Upper half of a robotic mower's sealed housing; IP44, 30,000 a year. Datum: ground under the rear axle's middle, x rearward, z up. Points are x/y in mm.

- Tub rim, z 120: half-width 84 at x −346, 102 at −328, 111 at −240, 112 from −120 to 70, 104 at 118. Screws: −354.5/0, −354.5/±68, −285/±115, −200/±119.8, −120/±120.5, −42/±120.5, 42/±120.5, 95/±116.5. Pin slot 70/120.
- Cutter rods: 8 mm, −146/±40, top z 179. The cutter's own sleeves ride up them to z 170, where the cover must stop them.
- Panel board: 64 × 100, −63/0, underside z 212.4, holes −64/±40, −36.5/±20; five 10 mm keys, 18 apart, at x −50; display 20 × 52 at −78.
- Sensor boards, z 178: 10.5/0, −222/0, 12/−68; two holes each, 34 apart along x (along y at −222).
- Height screw: 8 mm, −130/0; its latch, 9 mm, −130/−27.2.
- Charging contacts: −314/±24, z 134.
- Rubber posts: −306/±56, z 134; 74/±58, z 162.
- Connector, vent: 8 mm holes, 6/95, −210/87.
- Battery mouth, rear: 144 wide, z 100–141; its door hooks on at z 162. The battery's top, z 134.5, is held down from above.
- Body pins: 42/0, −180/0, top z 203.75; lifting by the body hangs 70 N on them. The body's floor, underside z 199.6, may sink 0.75 mm before the cover stops it.

The cover must close the tub against rain and carry the panel, the height knob, the contacts and the body. I mould it in PC-ABS with 3.5 mm walls and 1° of draft.

The roof steps with what it carries: 134 mm at the contacts, 184 mm over the cutter, 162 mm at the tail. A tower rises to 226 mm over the panel board, with openings for keys and display.

The battery mouth runs open to the rim, so the mould needs no slide. A flange with fifteen ears puts the screws outside the seal, and a 4 mm pin sets the cover in the tub's slot.

Holes for the posts and body pins are blind, with 2 mm left under each, so their screws open no leak. The pins are 7.4 mm bosses that share the 70 N. Sleeves under the roof take the rods' ends, and ribs stiffen the flat middle. Two lugs, 1.5 mm high, hold the battery door.

CAD program (FreeCAD, mm):

```python
"""Chassis cover."""

import math

import FreeCAD as App
import Part
from FreeCAD import Vector

SIDES = (-1, 1)
PILOT, CLEAR, BOSS, PILOT_DEPTH = 2.7, 3.9, 7.4, 11.5
SMALL_PILOT = 2.3
SMALL_BOSS = 5.8
SMALL_DEPTH = 9
SPACER_SEAT = 5.95
WALL = 3.4
WELL_Z = 203
FLOAT_ROOM = 0.75
GUIDE_XS, GUIDE_Z = (42, -180), WELL_Z + FLOAT_ROOM  # the pins that hold the shell down: it yaws on the first, and stops on the second
ROLL_STOP_X, ROLL_STOP_Y = -30, (70, 80)  # a rib on each side catches the shell before an arch meets its tyre
BUMP_AT = [(-222, 0, 90), (12, -68, 0)]
KEY_X = 10.5
CONTACT_Y = 24
CONTACT_X = -314
CONTACT_W = 10
CONTACT_SEAL, CONTACT_SEAL_DEPTH = (6, 1.5), 1.15  # an O-ring round the spacer, under the contact
CHASSIS_WALL = 3.5
RIM_Z = 120
FLANGE = 6
TAIL_X = 118
CHASSIS, CHASSIS_RADII = [(-346, 84), (-328, 102), (-240, 111), (-120, 112), (70, 112), (TAIL_X, 104)], [12, 14, 200, 300, 60, 10]
DRAFT = math.tan(math.radians(1))
NOSE_DECK_Z, TOP_Z, TAIL_DECK_Z = 134, 184, 162
EARS = [(-354.5, 0), *((x, s * y) for x, y in [(-354.5, 68), (-285, 115), (-200, 119.8), (-120, 120.5), (-42, 120.5), (42, 120.5), (95, 116.5)] for s in SIDES)]
DOWEL_AT, DOWEL_D = (70, 120), 4  # the two guide rods centre the cover, which sits on the tub's rim; this pin in its slot clocks it
FLANGE_GAP = 88
TOWER, TOWER_Z = (-100, -26, 55), 226
POSTS = [(-306, 56, NOSE_DECK_Z), (74, 58, TAIL_DECK_Z)]
RAIN_SOCKET_AT, VENT_AT, PLUG_HOLE = (6, 95), (-210, 87), 8
LOOM_CLIP, LEAD_CLIP, LOOM_Z = (-60, 62), (-170, 66), 165  # pairs of posts that grip the cover's leads
DOOR_LUG_X, DOOR_LUG_Y, DOOR_LUG_W, DOOR_LUG_H = (107, 111), 40, 10, 1.5
BAY_HALF = 72
BAY_Z = (100, 141)
PACK_Z = (100.4, 134.5)
CUTTER_X = -190
SLEEVE_TOP_Z = 170
ROD_AT = (44, 40)
ROD_D = 8
LEAD_X = 60
KNOB_X = CUTTER_X + LEAD_X
KNOB_Z = 200
KNOB_R = 22
COLLAR_Z = 199.5
LATCH_R = 27.2
LATCH_D = 9
DETENT_SEAT_Z = 185
TOOTH_R = 18.5
TOOTH_T = 3
BOARD_T = 1.6
PANEL_AT = (-63, 0, 212.4)
PANEL_HOLES = [(-1, -40), (-1, 40), (26.5, -20), (26.5, 20)]
HALL_Z = 178
HALL_HOLES = [(-17, 0), (17, 0)]
HALL_AT = [(KEY_X, 0, 0), *BUMP_AT]
DISPLAY_X, DISPLAY, LENS_T, LENS_LAP = -78, (20, 52), 1.5, 3
KEYS_X = -50
KEYS_Y = [-36, -18, 0, 18, 36]
KEYCAP_D = 10


def bezier(poles):
    curve = Part.BezierCurve()
    curve.setPoles(list(poles))
    return curve.toShape()


def outline(points, blends):
    """A closed flat outline with blended corners."""
    points = [Vector(*p) for p in points]
    corners = []
    for i, (p, size) in enumerate(zip(points, blends)):
        if size:
            a, b = (p + (q - p) * min(size / (q - p).Length, 0.45) for q in (points[i - 1], points[(i + 1) % len(points)]))
            corners.append((a, p, b))
        else:
            corners.append((p,))
    edges = []
    for corner, after in zip(corners, corners[1:] + corners[:1]):
        if len(corner) == 3:
            edges.append(bezier(corner))
        edges.append(Part.LineSegment(corner[-1], after[0]).toShape())
    return Part.Face(Part.Wire(edges))


def mitred(points, i, out):
    """Corner i of a clockwise outline, with both its sides moved outward."""
    a, p, b = (Vector(*points[k % len(points)]) for k in (i - 1, i, i + 1))
    m, n = (Vector(-t.y, t.x, 0).normalize() for t in (p - a, b - p))
    return p + (m + n) * (out / (1 + m.dot(n)))


def plan(points, radii, z=0, out=0):
    """A clockwise outline with round corners at height z, grown by out."""
    corners = [mitred(points, i, out) + Vector(0, 0, z) for i in range(len(points))]
    arcs = []
    for i, (p, r) in enumerate(zip(corners, radii)):
        if not r:
            arcs.append((p,))
            continue
        a, b = ((q - p).normalize() for q in (corners[i - 1], corners[(i + 1) % len(corners)]))
        r = max(r + out * math.copysign(1, a.cross(b).z), 0.3)
        half = a.getAngle(b) / 2
        middle = (a + b).normalize()
        arcs.append((p + a * (r / math.tan(half)), p + middle * (r / math.sin(half) - r), p + b * (r / math.tan(half))))
    edges = []
    for arc, after in zip(arcs, arcs[1:] + arcs[:1]):
        if len(arc) == 3:
            edges.append(Part.Arc(*arc).toShape())
        edges.append(Part.LineSegment(arc[-1], after[0]).toShape())
    return Part.Wire(edges)


def mirrored(half, radii):
    """An outline and its radii from the half at +y, given from nose to tail."""
    return [*half, *((x, -y) for x, y in half[::-1])], [*radii, *radii[::-1]]


def oblong(x0, x1, half, radius):
    return mirrored([(x0, half), (x1, half)], [radius] * 2)


def tapered(shape, z0, z1, out=0, draft=DRAFT):
    """An outline raised from z0 to z1, narrowing by its draft."""
    return Part.makeLoft([plan(*shape, z0, out), plan(*shape, z1, out - draft * abs(z1 - z0))], True, True)


def box(x0, x1, y0, y1, z0, z1):
    return Part.makeBox(abs(x1 - x0), abs(y1 - y0), abs(z1 - z0), Vector(min(x0, x1), min(y0, y1), min(z0, z1)))


def bore(x, y, z0, z1, d):
    return Part.makeCylinder(d / 2, abs(z1 - z0), Vector(x, y, min(z0, z1)))


def boss(x, y, root, tip, d, draft=DRAFT * 0.7):
    """A drafted post, d across at its tip."""
    return Part.makeCone(d / 2 + draft * abs(tip - root), d / 2, abs(tip - root), Vector(x, y, root), Vector(0, 0, tip - root))


def hole(x, y, mouth, floor, d):
    """A cored hole with draft, d across at half its depth."""
    taper = DRAFT * 0.65 * abs(floor - mouth)
    return boss(x, y, mouth, floor, d - taper, DRAFT * 0.65)


def rib(a, b, root, tip, t=1.6, draft=DRAFT * 0.6):
    """A drafted rib from a to b in plan, t thick at its tip."""
    a, b = Vector(*a), Vector(*b)
    along = (b - a).normalize()
    side = Vector(-along.y, along.x, 0) * (t / 2)
    return tapered(([(p.x, p.y) for p in (a + side, b + side, b - side, a - side)], [0] * 4), tip, root, draft=-draft)


def spots(at, holes):
    """A board's holes in plan, from its place."""
    return [(at[0] + x, at[1] + y) for x, y in holes]


def post_places():
    return [(x, s * y, z) for x, y, z in POSTS for s in SIDES]


def chassis_outline():
    return mirrored(CHASSIS, CHASSIS_RADII)


def rounded_off(solid, radius, keep):
    """Rounds the edges between the drafted sides and the floor or roof; keep is the height of the rim."""
    sides, others = [], []
    for f in solid.Faces:
        u0, u1, v0, v1 = f.ParameterRange
        if abs(f.normalAt((u0 + u1) / 2, (v0 + v1) / 2).z) < 0.05:
            sides.append(f)
        elif abs(f.CenterOfMass.z - keep) > 1:
            others.append(f)
    side_edges = [e for f in sides for e in f.Edges]
    edges = [e for f in others for e in f.Edges if any(e.isSame(s) for s in side_edges)]
    return solid.makeFillet(radius, edges)


def cover_body(depth=0, foot=RIM_Z):
    roof = [(-400, 60), (-400, NOSE_DECK_Z), (-290, NOSE_DECK_Z), (-245, TOP_Z), (54, TOP_Z), (60, TAIL_DECK_Z), (200, TAIL_DECK_Z), (200, 60)]
    side_view = Part.Face(plan(roof, [0, 0, 8, 14, 6, 3, 0, 0], 0, -depth))
    side_view.rotate(Vector(0, 0, 0), Vector(1, 0, 0), 90)
    side_view.translate(Vector(0, 150, 0))
    solid = tapered(chassis_outline(), foot, 200, DRAFT * (RIM_Z - foot) - depth).common(side_view.extrude(Vector(0, -300, 0)))
    tower = tapered(oblong(*TOWER, 8), TOWER_Z - depth, TOP_Z - 6, -depth, -2 * DRAFT)
    top = max(tower.Faces, key=lambda f: f.CenterOfMass.z)
    return rounded_off(solid, 4.5 - depth, foot).fuse(tower.makeFillet(4.2 - depth, top.Edges))


def flange(root, tip):
    """The flange round the rim, with its ears. It stops at each side of the battery door."""
    ears = [boss(x, y, root, tip, 10.5, DRAFT) for x, y in [*EARS, DOWEL_AT]]
    return tapered(chassis_outline(), root, tip, FLANGE).fuse(ears).cut(box(TAIL_X - 1, 140, -FLANGE_GAP, FLANGE_GAP, 100, 140))


def bay_opening():
    points = [(-BAY_HALF, BAY_Z[0]), (-BAY_HALF - 0.4, RIM_Z), (-BAY_HALF, BAY_Z[1]), (BAY_HALF, BAY_Z[1]), (BAY_HALF + 0.4, RIM_Z), (BAY_HALF, BAY_Z[0])]
    return outline([(TAIL_X - 8, y, z) for y, z in points], [2, 0, 2, 2, 0, 2]).extrude(Vector(9, 0, 0))


def rod_places():
    return [(CUTTER_X + ROD_AT[0], s * ROD_AT[1]) for s in SIDES]


def hall_place(x, y, turn):
    """A Hall board hangs under the cover with its parts downward."""
    return App.Placement(Vector(x, y, HALL_Z), App.Rotation(Vector(0, 0, 1), turn) * App.Rotation(Vector(1, 0, 0), 180))


def hall_screws():
    places = [hall_place(*at).multVec(Vector(x, y, 0)) for at in HALL_AT for x, y in HALL_HOLES]
    return [(p.x, p.y) for p in places]


roof, panel, stop = TOP_Z - CHASSIS_WALL, PANEL_AT[2] + BOARD_T, WELL_Z - WALL - FLOAT_ROOM
contacts = [(CONTACT_X, s * CONTACT_Y) for s in SIDES]
latch = (KNOB_X, -LATCH_R)
clips = [(LOOM_CLIP[0] + s * 7, LOOM_CLIP[1]) for s in SIDES] + [(LEAD_CLIP[0], LEAD_CLIP[1] + s * 4.5) for s in SIDES]
inside = [*(boss(x, y, TOP_Z, SLEEVE_TOP_Z, ROD_D + 5) for x, y in rod_places()),
          *(boss(x, y, TOP_Z, HALL_Z, SMALL_BOSS) for x, y in hall_screws()),
          *(boss(x, y, TOP_Z, LOOM_Z - 7, 3) for x, y in clips),
          *(boss(x, y, TOWER_Z, panel, SMALL_BOSS) for x, y in spots(PANEL_AT, PANEL_HOLES)),
          *(boss(x, y, z, z - PILOT_DEPTH - 2, BOSS) for x, y, z in post_places()),
          *(rib((64, s * 30), (TAIL_X - 12, s * 30), TAIL_DECK_Z, PACK_Z[1] + 0.3) for s in SIDES),
          *(rib((x, -115), (x, 115), TOP_Z, roof - 9, 2) for x in (-195, -112, -14)),
          *(rib((-245, s * 76), (-14, s * 76), TOP_Z, roof - 9, 2) for s in SIDES)]

cover = cover_body().fuse([flange(RIM_Z, RIM_Z + CHASSIS_WALL), boss(*DOWEL_AT, RIM_Z + 1, RIM_Z - 3, DOWEL_D)])
cover = cover.fuse(tapered(chassis_outline(), RIM_Z, TAIL_DECK_Z).common(box(TAIL_X - 6, TAIL_X, -FLANGE_GAP, FLANGE_GAP, BAY_Z[1], TAIL_DECK_Z)))  # a square edge backs the door's gasket
cover = cover.fuse([
    *(boss(x, 0, TOP_Z - 1, GUIDE_Z, BOSS) for x in GUIDE_XS), *(rib((x, -12), (x, 12), TOP_Z - 1, stop, 2) for x in GUIDE_XS),
    *(rib(*((ROLL_STOP_X, s * y) for y in ROLL_STOP_Y), TOP_Z - 1, stop, 2) for s in SIDES),
    *(boss(x, y, TOP_Z - 1, HALL_Z + SMALL_DEPTH + 2, SMALL_BOSS) for x, y in hall_screws()),
    *(tapered(oblong(*DOOR_LUG_X, DOOR_LUG_W / 2, 0), TAIL_DECK_Z, TAIL_DECK_Z + DOOR_LUG_H).translated(Vector(0, s * DOOR_LUG_Y, 0)) for s in SIDES),
    rib((KNOB_X + KNOB_R + 1, 0), (TOWER[0] + 1, 0), TOP_Z - 1, KNOB_Z + 3, 1.2),  # the index for the knob's ticks
    boss(KNOB_X, 0, TOP_Z - 1, COLLAR_Z, 14.6), boss(*latch, TOP_Z - 1, COLLAR_Z, LATCH_D + 4.6), rib(latch, (KNOB_X, 2.5 - TOOTH_R), TOP_Z - 1, COLLAR_Z, TOOTH_T + 4.6),
    *(rib((x - 6, y + s * (CONTACT_W / 2 + 1.1)), (x + 6, y + s * (CONTACT_W / 2 + 1.1)), NOSE_DECK_Z - 1, NOSE_DECK_Z + 2) for x, y in contacts for s in SIDES)])
cover = cover.cut(cover_body(CHASSIS_WALL, RIM_Z - 2).cut(inside))
display = oblong(DISPLAY_X - DISPLAY[0] / 2, DISPLAY_X + DISPLAY[0] / 2, DISPLAY[1] / 2, 1)
cover = cover.cut([
    bay_opening(), tapered(display, TOWER_Z - 4, TOWER_Z, 0, 0), tapered(display, TOWER_Z - LENS_T - 0.05, TOWER_Z + 1, LENS_LAP + 0.2, 0),
    *(hole(x, 0, mouth, floor, d) for x in GUIDE_XS for mouth, floor, d in ((GUIDE_Z, GUIDE_Z - 13, PILOT), (roof - 1, GUIDE_Z - 15, 3.6))),
    hole(KNOB_X, 0, roof - 1, COLLAR_Z, 8.4), bore(KNOB_X, 0, COLLAR_Z - 2.6, COLLAR_Z, 11.3),
    hole(*latch, COLLAR_Z, DETENT_SEAT_Z, LATCH_D + 0.3), rib(latch, (KNOB_X, 0.3 - TOOTH_R), COLLAR_Z + 1, DETENT_SEAT_Z, TOOTH_T + 0.1),
    *(bore(KEYS_X, y, TOWER_Z - 4, TOWER_Z, KEYCAP_D + 0.6) for y in KEYS_Y),
    *(hole(x, y, SLEEVE_TOP_Z, roof, ROD_D + 0.5) for x, y in rod_places()),
    *(hole(x, y, HALL_Z, HALL_Z + SMALL_DEPTH, SMALL_PILOT) for x, y in hall_screws()),
    *(hole(x, y, panel, panel + SMALL_DEPTH, SMALL_PILOT) for x, y in spots(PANEL_AT, PANEL_HOLES)),
    *(hole(x, y, z, z - PILOT_DEPTH, PILOT) for x, y, z in post_places()),
    *(bore(x, y, RIM_Z, RIM_Z + CHASSIS_WALL, CLEAR + 0.3) for x, y in EARS),
    *(bore(x, y, NOSE_DECK_Z - depth, NOSE_DECK_Z, d) for x, y in contacts for depth, d in ((4, SPACER_SEAT), (CONTACT_SEAL_DEPTH, CONTACT_SEAL[0] + 2 * CONTACT_SEAL[1] + 0.7))),
    *(bore(x, y, roof - 1, TOP_Z, PLUG_HOLE) for x, y in (RAIN_SOCKET_AT, VENT_AT))])

result = cover.removeSplitter()
Part.show(result)
```
